- Four a year: a pair carries the fixed axle of a robot's swinging arm, one at each end.
- Datum: the axle's axis; x forward, z up.
- Axle: 20 mm across, butting on this part's inner face, with an M6 thread in its end.
- Support: the side of a square rail, 25.4 mm high, wall 1.6 mm, its centreline at z = -49.5. It has 5.1 mm holes every 12.7 mm, one of them at x = -3.9. The rail runs on past both ends.
- An angle sensor round the axle is held by one M5 screw at (-30.5, -8), on one side of the robot.
- Load at each end, at the motor's peak: 985 N rearward from the arm's chain, and 31 N of weight.
- Nothing may hang below the rail. Indoors, with shocks. Mass matters.

The load lies in one plane, from the axle down to the rail, so a flat plate can carry it: 6 mm 6061, cut by laser. The holes are drilled afterwards, since most are smaller than the plate is thick.

The pull acts 49.5 mm above the rail's holes and tips the plate with 985 x 0.0495 = 49 N m. The foot is therefore long, 208 mm, with four rivets spread over 178 mm. The worst one then carries about 350 N. More of the foot lies behind the axle than ahead of it, and its lower edge is level with the rail's.

From the foot the outline rises to a head of 19 mm radius, which gives the axle's end its seat. The window below the axle cuts 1.1 mm into the seat's edge; that takes under 2% of its area and does no harm. A 6.1 mm hole takes the M6 screw. Four windows leave sloping struts between head and rivets, and take out weight. Both sides get the same plate, so each has the sensor's 5.1 mm hole. One more hole near the front is spare.

The part in CadQuery (millimetres):

```python
"""Pivot bracket. The plate lies flat: the brief's z is y here, and the axle's axis is the z axis.
The points below are given in the robot's own x and height, and are shifted to put the axle at the origin."""

import math
import cadquery as cq

RIVET_HOLE = 5.1
FRAME_Z = 99
TUBE_H = 50.8
FRAME_TOP = FRAME_Z + TUBE_H
GRID = 12.7
RAIL = 25.4
RAIL_Z = FRAME_TOP + RAIL / 2


def polar(r, angle, about=(0, 0)):
    return about[0] + r * math.cos(math.radians(angle)), about[1] + r * math.sin(math.radians(angle))


def heading(a, b):
    return math.degrees(math.atan2(b[1] - a[1], b[0] - a[0]))


PIVOT = (232.5, 212)
BRACKET_T = 6
PIVOT_BRACKET_R, PIVOT_BRACKET_ENDS = 19, ((92, 165), (300, 181))
PIVOT_RIVETS = (9 * GRID, 14 * GRID, 20 * GRID, 23 * GRID)
PIVOT_SPARE_HOLES = ((202, 204), (292.1, 179))
PIVOT_WINDOWS = (((110, 168, 1.5), (135, 168, 3), (175, 191, 4), (166, 196, 4)),
                 ((144, 168, 1.5), (172, 168, 2), (202, 191, 4), (196, 197, 4)),
                 ((181, 168, 2), (246, 168, 3), (230, 207, 5)),
                 ((261, 167, 4), (296, 167, 5), (245, 211, 5), (238, 199, 5)))


def around(circles):
    """The plate that a taut band encloses, led anticlockwise round circles (x, y, r); it passes inside those with r < 0."""
    runs = []
    for (x0, y0, r0), (x1, y1, r1) in zip(circles, [*circles[1:], circles[0]]):
        normal = heading((x0, y0), (x1, y1)) - math.degrees(math.acos((r0 - r1) / math.dist((x0, y0), (x1, y1))))
        runs.append((polar(r0, normal, (x0, y0)), polar(r1, normal, (x1, y1)), normal))
    band = cq.Workplane("XY", origin=(-PIVOT[0], -PIVOT[1], 0)).moveTo(*runs[-1][1])
    for (x, y, r), (_, arrive, before), (leave, end, after) in zip(circles, [runs[-1], *runs], runs):
        if math.dist(arrive, leave) > 1e-6:
            turn = (after - before) % 360 if r > 0 else -((before - after) % 360)
            band = band.threePointArc(polar(r, before + turn / 2, (x, y)), leave)
        band = band.lineTo(*end)
    return band.close().extrude(BRACKET_T)


def rounded(corners, radius=0):
    """A polygon through corners (x, y) or (x, y, r), each rounded with its own radius or the common one."""
    if sum(a[0] * b[1] - b[0] * a[1] for a, b in zip(corners, [*corners[1:], corners[0]])) < 0:
        corners = corners[::-1]
    circles = []
    for a, b, c in zip([corners[-1], *corners], corners, [*corners[1:], corners[0]]):
        turn = (heading(b, c) - heading(a, b) + 180) % 360 - 180
        r = math.copysign(b[2] if len(b) > 2 else radius, turn)
        circles.append((*polar(r / math.cos(math.radians(turn / 2)), heading(a, b) + turn / 2 + 90, b), r))
    return around(circles)


axis = PIVOT
radius = PIVOT_BRACKET_R
ends = PIVOT_BRACKET_ENDS
windows = PIVOT_WINDOWS
hole_sets = [([PIVOT], 6.1), ([*[(x, RAIL_Z) for x in PIVOT_RIVETS], *PIVOT_SPARE_HOLES], RIVET_HOLE)]

(x0, z0), (x1, z1) = ends
plate = around([(x0 + 3, FRAME_TOP + 3, 3), (x1 - 3, FRAME_TOP + 3, 3), (x1 - 5, z1 - 3, 5), (*axis, radius), (x0 + 5, z0 - 3, 5)])
for w in windows:
    plate = plate.cut(rounded(w))
for points, d in hole_sets:
    plate = plate.pushPoints(points).circle(d / 2).cutBlind(BRACKET_T)

result = plate
```
